Under the thorax plate of a six-legged robot, this bracket holds the servo that lifts the right middle leg; the servo stalls at 6 N m and the foot bears 22 N. From the middle of the plate's top rear edge (x forward, y left, z up), the servo's axis passes through (86, -51, -35) mm, midway between its flanges, running fore and aft with its front end 21 degrees down, and the tail points down and leans 37 degrees inward; its two flanges, 34 mm over their outer faces, have M2.5 holes with nuts on the inner side, 17.3 mm from the axis, 4 mm toward the nose and 40 mm toward the tail. The plate's underside is at z = -6, with countersunk M3 holes at (83, -31), (108, -31) and (96, -14), a keel fills y = ±5 down to z = -18, and a finger must reach the bus plug on the servo's inner side; two are needed a year.

The servo sits at a compound angle under a flat plate, so the seat is a wedge. Powder printing in PA12 gives that shape in one piece, without supports or angled set-ups.

Two 3 mm tabs, 34.2 mm apart, take the flanges with 0.1 mm play a side. At stall the screw rows, 44 mm apart, carry 6/0.044 = 136 N, or 68 N on each flange.

From the tabs the wedge rises to the plate, and its inner face passes the keel with just under 1 mm to spare. It is hollow, with 6 mm cheeks and a 10 mm roof. The roof takes 7 mm deep holes for brass M3 inserts, so the seat can be unscrewed again and again. The hollow opens toward the keel, which lets the powder out. A 14 mm wide slot through the web leaves a finger's way to the plug.

The model, in OpenSCAD:

```openscad
// Right middle seat.

$fn = 96;
eps = 0.01;

// Dynamixel MX-64. Origin on the output axis at mid-thickness, horn toward +z, tail toward -y.
half = 20.1;  // half the width over the flanges
waist = 14.3;  // half the width of the gear case
tail = 48.1;  // axis to the far end of the flanges
flange = 17;  // mid-plane to the flanges' outer faces
row = 17.3;  // x of the side holes
port = -30;  // y of the two bus sockets

BUS_SOCKET = 9.9;
ROOT_SPAN = 102.1;
ROOT = [86, -35, 21];  // x and z of the lifting servo's centre from the thorax's top rear edge, and the pitch of its axis
ROOT_LEAN = 37;  // the root servos lean outward, so that their tails point down and inward
WALL = 3;
ROOM = 0.2;  // between a bracket and a servo's case
TAB_PLAY = 0.1;  // between a tab and the flange that it is screwed to
TAB_MARGIN = 4;  // beyond the outer screws of a tab
LEAD_IN = 0.4;
CLEAR = 2.8;  // clearance holes
FINGER_W = 14;  // a finger's way to a bus plug that lies behind a bracket's web
FINGER_DEPTH = 12;
PLATE_T = 6;
SEAT_INSET = 9;  // screws of the leg seats
SEAT_SCREW_Y = [31, 14];
SEAT_CHEEK = 6;  // a seat is hollow toward the keel
SEAT_ROOF = 10;
INSERT_HOLE = 4;  // for heat-set brass inserts
INSERT_DEPTH = 7;
SEAT_HOLES = [4, -40];

side = -1;

inner = flange + TAB_PLAY;
web = half + ROOM;
low = SEAT_HOLES[1] - TAB_MARGIN;
high = SEAT_HOLES[0] + TAB_MARGIN;
rise = 100 * [sin(ROOT_LEAN), cos(ROOT_LEAN)];
foot = [[web + WALL, low], [web, low], [web, high]];
room = [[web + WALL + 1, low - 1], [web + WALL + 1, high - WALL - 2]];

middle = ROOT[0] + (-PLATE_T - 4 - ROOT[1]) * tan(ROOT[2]);
reach = (flange + WALL) / cos(ROOT[2]) - SEAT_INSET;
seat_screws = [
    [middle - reach, side * SEAT_SCREW_Y[0]],
    [middle + reach, side * SEAT_SCREW_Y[0]],
    [middle, side * SEAT_SCREW_Y[1]]
];

// A closed outline from its half on the +y side.
function mirrored(points) = concat(
    points,
    [for (i = [len(points) - 1 : -1 : 0]) [points[i][0], -points[i][1]]]
);

// Where the servo lies: its horn along z, its nose along y.
module at_servo() {
    translate([ROOT[0], side * ROOT_SPAN / 2, ROOT[1]])
        rotate([0, ROOT[2], 0])
            rotate([0, 0, side * 90])
                rotate([0, ROOT_LEAN, 0])
                    rotate([90, 0, 180])
                        children();
}

// Keeps what lies under a height.
module below(z) {
    intersection() {
        children();
        translate([ROOT[0] - 150, side * ROOT_SPAN / 2 - 150, z - 300])
            cube(300);
    }
}

// A U that takes a servo's two flanges: its tabs reach in to the waist, its web clears the flanges' edge.
module clevis() {
    polygon(mirrored([
        [web + WALL, inner + WALL],
        [waist + ROOM, inner + WALL],
        [waist + ROOM, inner + LEAD_IN],
        [waist + ROOM + LEAD_IN, inner],
        [web, inner]
    ]));
}

// The clevis on the +x side of the servo, over its side holes.
module side_clevis() {
    translate([0, high, 0])
        rotate([90, 0, 0])
            linear_extrude(high - low)
                clevis();
}

// Opens the web on the +x side of the servo, from its tail to beyond the bus socket.
module finger_way() {
    translate([half, port + BUS_SOCKET / 2 + 2 - tail, -FINGER_W / 2])
        cube([FINGER_DEPTH, tail, FINGER_W]);
}

module hollow() {
    below(-PLATE_T - SEAT_ROOF)
        at_servo()
            linear_extrude(2 * (inner + WALL - SEAT_CHEEK), center = true)
                polygon([room[0], room[1], room[1] + rise, room[0] + rise]);
}

module seat() {
    difference() {
        below(-PLATE_T)
            at_servo()
                union() {
                    side_clevis();
                    linear_extrude(2 * (inner + WALL), center = true)
                        polygon([foot[0], foot[1], foot[2], foot[2] + rise, foot[0] + rise]);
                }

        hollow();

        at_servo() {
            finger_way();
            for (y = SEAT_HOLES)
                translate([row, y, 0])
                    cylinder(d = CLEAR, h = 2 * (inner + WALL + 1), center = true);
        }

        for (p = seat_screws)
            translate([p[0], p[1], -PLATE_T - INSERT_DEPTH])
                cylinder(d = INSERT_HOLE, h = INSERT_DEPTH + eps);
    }
}

seat();
```
